Behind the forearm of a bench-top robotic hand, a small box holds the 5 V supply's switch, fuse and wiring. Taking the middle of its front face as datum, with u toward the palm side and v up, it sits in a recess 46.4 by 44.4 mm, 1 mm deep, with corners of 4.2 mm radius; two M3 screws hold it from inside at (14, ±12), and the wires pass a 7 mm hole at (14, 0). The rear is closed by a 3 mm lid on four 2.2 mm screws at (±18.5, ±17.5), whose fuse holder reaches 26 mm in; a snap-in rocker switch with a body of 19 by 12.7 mm, 17 mm deep with its tags, goes in the side away from the palm, and is pressed by hand. Ten a year, for a dry room.

The recess fixes the section at 46 by 44 mm, and the contents fix the depth. Fuse holder, switch tags and enough spare wire to draw the lid back need room, so the box is 67 mm long, or 70 with its lid.

PETG is printed with the box standing on its front wall. The side walls then rise without support, and only the switch's cut-out needs some. The sides are 2.5 mm thick and the front wall 3 mm, where the M3 heads bear.

The switch's opening is 19.4 by 13.1 mm, a little over its body because printed openings come out tight. It lies 37 mm behind the front face and 7 mm above the middle.

Four corner posts take the lid's thread-forming screws in holes 8 mm deep. They run the full length, so they also stiffen the corners. With the lid off, a key reaches straight in to the two front screws.

The model, in build123d:

```python
"""Supply box. x points forward, y toward the palm side (u) and z up (v); the middle of the front face lies at (-125, 19, 0)."""

from build123d import *

AXIS_Y = 19
LEAD = 0.4  # lead-in chamfers
PILOT = {2: 1.6, 2.2: 1.8, 2.9: 2.3}  # for thread-forming screws
PILOT_L = 8
CLEAR = {2.2: 2.5, 2.5: 2.9, 2.9: 3.2, 3: 3.4, 4: 4.5}
ARM_ROWS = [(-126, 40), (-108, 41), (-90, 41), (-72, 41), (-54, 41), (-36, 39.5), (-18, 36), (0, 35)]
ARM_L = -ARM_ROWS[0][0]
WALL = 2.5
WIRE_HOLE, WIRE_HOLE_D = (33, 0), 7  # y, z
BOX_L, BOX_T, BOX_H, BOX_R, BOX_SUNK = 70, 46, 44, 4, 1
BOX_FRONT = -ARM_L + BOX_SUNK
BOX_END_WALL, LID_T = 3, 3
BOX_SCREWS = [(33, -12), (33, 12)]  # y, z
LID_SCREWS = [(AXIS_Y + y, z) for y in (-18.5, 18.5) for z in (-17.5, 17.5)]
SWITCH_AT, SWITCH_CUT = (-162, 7), (19.4, 13.1)  # x, z; cut-out of a KCD1 rocker, with 0.2 for the printer
X = Vector(1, 0, 0)
Y = Vector(0, 1, 0)
CUT = Mode.SUBTRACT


def seat(at, out):
    """A place on a face, with z pointing out of it."""
    return Plane(origin=at, z_dir=out).location


def turned(*outline):
    """A solid about z through (radius, z) corners."""
    with BuildPart() as part:
        with BuildSketch(Plane.XZ):
            Polygon(*outline, align=None)
        revolve(axis=Axis.Z)
    return part.part


def bore(places, d, depth, lead=LEAD, room=None):
    """Holes with a lead-in, down from each place; room: diameter and height kept free above it."""
    mouth = [(d / 2, -lead), (d / 2 + lead, 0)] if lead else [(d / 2, 0)]
    above = [(room[0] / 2, 0), (room[0] / 2, room[1]), (0, room[1])] if room else [(0, 0)]
    tool = turned((0, -depth), (d / 2, -depth), *mouth, *above)
    with Locations(*places):
        add(tool, mode=CUT)


BOX_REAR = BOX_FRONT - BOX_L + LID_T
BOX_SEATS = [seat((BOX_FRONT - BOX_END_WALL, y, z), -X) for y, z in BOX_SCREWS]
LID_SEATS = [seat((BOX_REAR - LID_T, y, z), -X) for y, z in LID_SCREWS]
SWITCH_SEAT = Plane(origin=(SWITCH_AT[0], AXIS_Y - BOX_T / 2, SWITCH_AT[1]), x_dir=X, z_dir=-Y).location


def box_inside(less=0.0):
    """The room in the supply box, between its corner posts."""
    with BuildSketch() as inside:
        with Locations((AXIS_Y, 0)):
            Rectangle(BOX_T - 2 * (WALL + less), BOX_H - 2 * (WALL + less))
        with Locations(*LID_SCREWS):
            Circle(3 + less, mode=CUT)
    return inside.sketch


with BuildPart() as part:
    with BuildSketch(Plane.YZ.offset(BOX_REAR)):
        with Locations((AXIS_Y, 0)):
            RectangleRounded(BOX_T, BOX_H, BOX_R)
    extrude(amount=BOX_L - LID_T)
    chamfer(part.edges().group_by(Axis.X)[-1], LEAD)
    extrude(Plane.YZ.offset(BOX_REAR) * box_inside(), amount=BOX_L - LID_T - BOX_END_WALL, dir=X, mode=CUT)
    bore(BOX_SEATS, CLEAR[3], BOX_END_WALL, lead=0)
    bore([seat((BOX_FRONT - BOX_END_WALL, *WIRE_HOLE), -X)], WIRE_HOLE_D, BOX_END_WALL)
    bore([place * Pos(0, 0, -LID_T) for place in LID_SEATS], PILOT[2.2], PILOT_L)
    with Locations(SWITCH_SEAT):
        Box(*SWITCH_CUT, 2 * WALL, mode=CUT)

result = part.part
```
